Three of these locate a compressor's pump inside its sealed steel capsule. The capsule must not squeeze the pump's iron cylinder, or the sliding vane in it would jam.

Distances are radial, from the pump's axis:
- Capsule: mild steel, inside 73.0 mm, outside 76.2 mm, with an 8.5 mm hole for each.
- Cylinder: rim at 72.985 mm, with an 8.0 mm blind hole whose full diameter ends at 61 mm.
- Fitted from outside, after the pump has been set in place; never removed.
- Load: pump and rotor, taken as 10 kg, in a 2.5 g jolt: 10 × 2.5 × 9.81 = 245 N. Assume that one carries it all. No looseness is allowed at 2850 rpm.
- Each hole must be closed against helium, at 39 bar in the proof test.
- 450 a year.

The part must hold the cylinder without play and also close the capsule, so I make it a headed pin, turned from S235 bar. The head is welded to the capsule all round.

The shank is 8.02 mm, a 0.02 mm press fit in the cylinder. In the capsule's hole it has 0.24 mm of room all round, so the cylinder alone sets its position and the capsule does not pull on it before welding. It is 14 mm long: about 10 mm grips the iron, and the tip stops 1.2 mm short of the end of the full bore. A 0.8 mm chamfer starts it straight.

With 245 N at the cylinder's rim, 3.2 mm from the head, bending gives 245 × 3.2 / (π/32 × 8.02³) = 15 MPa.

The 12.7 mm head covers the hole with 2.1 mm to spare all round. Its flat underside does not seal on the round capsule, so the gas reaches out to the weld at its rim. At 39 bar it pushes on the head with 3.9 × π/4 × 12.7² = 494 N, which is only 494 / (π × 12.7 × 1) = 12 MPa in a weld 1 mm thick at the throat.

CAD program (CadQuery, mm):

```python
"""Cylinder peg. z = 0 is the underside of its head, 76.2 mm from the pump's axis; +z points away from that axis."""

import cadquery as cq

# hold the cylinder
PEG_D = 8
PEG_OVER = 0.02
PEG_LENGTH = 14
PEG_HEAD = 12.7
PEG_HEAD_H = 3

d = PEG_D + PEG_OVER
result = (
    cq.Workplane("XY")
    .circle(d / 2)
    .extrude(-PEG_LENGTH)
    .faces("<Z")
    .chamfer(0.8)
    .union(cq.Workplane("XY").circle(PEG_HEAD / 2).extrude(PEG_HEAD_H))
)
```
